An elbow's turning ring has to carry the forearm. From the elbow axis, z runs out along the forearm. The ring offers a flat at z = 50.5 mm, 40 mm long along the elbow axis, with a 10 mm centre bore, four M5 threads at (±10, ±9) and two 5 mm dowels at (±15.5, 0). Its neighbours on the barrel have a radius of 53 mm. The forearm's housing is 90 mm across with a 76 mm bore; it seats at z = 92 and is held by eight radial M4 screws at z = 99. At full bend the upper arm comes within 28° of the forearm's axis, seen from the elbow. Peak torque is 120 N m about the elbow and 70 about the forearm; four pieces a year.

Two round interfaces on one axis suit a turned piece in 6061. A 39 mm foot with a short pilot stands on the flat; from z = 54, 1 mm clear of the barrel, the body opens to 90 mm.

At that width its flanks would hit the upper arm, so both are bevelled, from 20 mm half width at z = 54 to the full 45 mm at z = 89. That keeps them within atan(45 / 89) = 26.8°.

The floor under the screw heads is 11 mm thick. At 120 N m the outer two M5 screws see about 2.2 kN each. The dowels stand 31 mm apart, so 70 N m loads each with 2.3 kN, or 115 MPa in shear. A spigot of 75.96 mm, 12 mm long with a 6 mm wall, takes the eight M4 threads.

CAD program (FreeCAD, mm):

```python
"""Tongue 20."""

import FreeCAD as App
import Part
from FreeCAD import Vector
from math import cos, radians, sin

CLEAR = {2: 2.4, 2.5: 2.9, 3: 3.4, 4: 4.5, 5: 5.5, 6: 6.6, 8: 9, 10: 11}
LEAD_IN, HOLE_LEAD_IN = 0.5, 0.3
SPIGOT_PLAY = 0.04  # comes off the spigot
PIN_SLIP = {3: 3.02, 4: 4.02, 5: 5.02, 6: 6.02, 8: 8.02}  # reamed for pins that the piece slips over

REAR_WALL = 7
FLAT_DEEP = 2.5
SPIGOT_LONG = 12
SPIGOT_WALL = 6
SPIGOT_SCREW_AT = 7
BEVEL_LAND = 20
TONGUE_PILOT = 10

od = 106
ring, link_m = 20, 5
tongue_m, tongue_d, tongue_at, spigot_screws = 5, 90, 92, 8

flat = od / 2 - FLAT_DEEP
tongue_screw_seat = flat + {4: 9, 5: 11, 6: 10}[tongue_m]
tongue_screws = [(x, y) for x in (-ring / 2, ring / 2) for y in (1 - ring / 2, ring / 2 - 1)]
tongue_dowels = [(4.5 - ring, 0), (ring - 4.5, 0)]


def broken(outline, size):
    """A counterclockwise outline of (r, z) with a chamfer at each square outside corner."""
    points = [Vector(x, 0, z) for x, z in outline]
    out = []
    for k, p in enumerate(points):
        back, on = points[k - 1] - p, points[(k + 1) % len(points)] - p
        if abs(back.dot(on)) < 1e-9 and back.cross(on).y > 0 and p.x > 0:
            c = min(size, 0.3 * back.Length, 0.3 * on.Length)
            out += [p + back * (c / back.Length), p + on * (c / on.Length)]
        else:
            out.append(p)
    return out


def prism(points, along):
    return Part.Face(Part.makePolygon(points + points[:1])).extrude(along)


def bevels(d, land, z0, z1):
    """Both flanks are cut back, so that fork and tongue pass each other."""
    slope = (d / 2 - land) / (z1 - z0)
    return [prism([Vector(-d / 2, side * (land - 5 * slope), z0 - 5),
                   Vector(-d / 2, side * (d / 2 + slope), z1 + 1),
                   Vector(-d / 2, side * (d / 2 + slope), z0 - 5)], Vector(d, 0, 0))
            for side in (1, -1)]


def spigot_angles(count):
    return [360 * (k + 0.5) / count for k in range(count)]


r, spigot, end = tongue_d / 2, tongue_d / 2 - REAR_WALL - SPIGOT_PLAY / 2, tongue_at + SPIGOT_LONG
bore, pilot = tongue_d / 2 - REAR_WALL - SPIGOT_WALL, TONGUE_PILOT / 2 - SPIGOT_PLAY / 2

section = broken([(0, flat - 3), (pilot, flat - 3), (pilot, flat), (ring - 0.5, flat), (ring - 0.5, od / 2 + 1), (r, od / 2 + 1), (r, tongue_at),
                  (spigot, tongue_at), (spigot, end), (bore, end),
                  (bore, tongue_at - 2), (ring - 1, tongue_screw_seat + 2), (ring - 1, tongue_screw_seat), (0, tongue_screw_seat)], LEAD_IN)
body = Part.Face(Part.makePolygon(section + section[:1])).revolve(Vector(0, 0, 0), Vector(0, 0, 1), 360)

body = body.cut(bevels(tongue_d, BEVEL_LAND, od / 2 + 1, tongue_at - 3))

holes = []
through = tongue_screw_seat - flat + 2
for x, y in tongue_screws:
    holes.append(Part.makeCylinder(CLEAR[tongue_m] / 2, through, Vector(x, y, flat - 1)))

# A reamed or bored hole, with a lead-in at its mouth.
lead_ins = []
for x, y in tongue_dowels:
    d = PIN_SLIP[link_m]
    holes.append(Part.makeCylinder(d / 2, through, Vector(x, y, flat - 1)))
    lead_ins.append(Part.makeCone(d / 2 + HOLE_LEAD_IN, d / 2, HOLE_LEAD_IN, Vector(x, y, flat)))

for a in spigot_angles(spigot_screws):
    out = Vector(cos(radians(a)), sin(radians(a)), 0)
    start = out * (bore - 1) + Vector(0, 0, tongue_at + SPIGOT_SCREW_AT)
    holes.append(Part.makeCylinder(4 / 2, SPIGOT_WALL + 2, start, out))

result = body.cut(holes).cut(lead_ins).removeSplitter()
Part.show(result)
```
